On each side of the robot two flat straps hang from the frame and carry the pivots of a swinging float. Their lower ends need tying together so that the pivots keep their distance. That tie is your part.

Datum is the line through the two pivots, which are 160 mm apart. The straps are 25 mm wide, end 15 mm below that line, and have their outer faces in one plane. At each pivot a plastic bush with a 20 mm shank is pressed in from outside. The shank is 10 mm long; the strap takes the inner 5 mm and your part the rest, and the bush's 24 mm flange bears on your outer face. When the robot is set down, the deck is 33 mm below the pivots.

At the end of the swing the struts push or pull the pivots against each other with about 170 N a side. Fresh water, two parts a year.

The part is a tie between two bores, so a flat plate is enough. It is laser-cut from 6061, then the bores are reamed, because a cut edge is too rough for a pressed bush.

The bush leaves 5 mm of its shank, which sets the thickness. With the strap's 5 mm the bush then has its full 10 mm of seat. The bar is 30 mm high, so 5 mm of metal stays above and below each 20 mm bore. The 170 N acts on 2 × 5 × 5 = 50 mm² there, or 3.4 MPa. Stiffness and the press fit matter more than strength.

Its length of 185 mm is the 160 mm spacing plus one strap's width, so the ends lie flush with the straps' outer edges. The lower edge is 15 mm under the pivots, 18 mm clear of the deck. Corners are rounded to 2 mm for the hands that carry the robot.

The part in build123d (millimetres):

```python
"""Pivot bar."""

from collections import namedtuple
from build123d import *

Z = Vector(0, 0, 1)
STANDING = (Align.CENTER, Align.CENTER, Align.MIN)
PIVOT_SPAN = 160
PLATE_T, STRAP_W, BAR_W = 5, 25, 30
BUSH_D = 16
STRAP_BUSH_D = 20
Drilling = namedtuple("Drilling", "at along d depth tap sink flat", defaults=(0, 0, False))


def plain(at, along, d, depth):
    return Drilling(Vector(at), Vector(along), d, depth, 0, 0, True)


def drill(holes):
    for h in holes:
        with Locations(Plane(h.at, z_dir=h.along)):
            Cylinder(h.d / 2, h.depth, align=STANDING, mode=Mode.SUBTRACT)
            if h.tap:
                Cylinder(h.tap[0] / 2, h.tap[1], align=STANDING, mode=Mode.SUBTRACT)
            if h.sink:
                Cone(h.sink / 2, 0, h.sink / 2, align=STANDING, mode=Mode.SUBTRACT)
            if not h.flat:
                with Locations((0, 0, h.depth)):
                    Cone(h.d / 2, 0, 0.3 * h.d, align=STANDING, mode=Mode.SUBTRACT)


def bush_seats(d, *xs):
    return [plain((x, 0, PLATE_T), -Z, d, PLATE_T) for x in xs]


BAR_SEATS, STRIP_SEATS = (bush_seats(d, -PIVOT_SPAN / 2, PIVOT_SPAN / 2) for d in (STRAP_BUSH_D, BUSH_D))

with BuildPart() as part:
    with BuildSketch():
        RectangleRounded(PIVOT_SPAN + STRAP_W, BAR_W, 2)
    extrude(amount=PLATE_T)
    drill(BAR_SEATS)

result = part.part
```
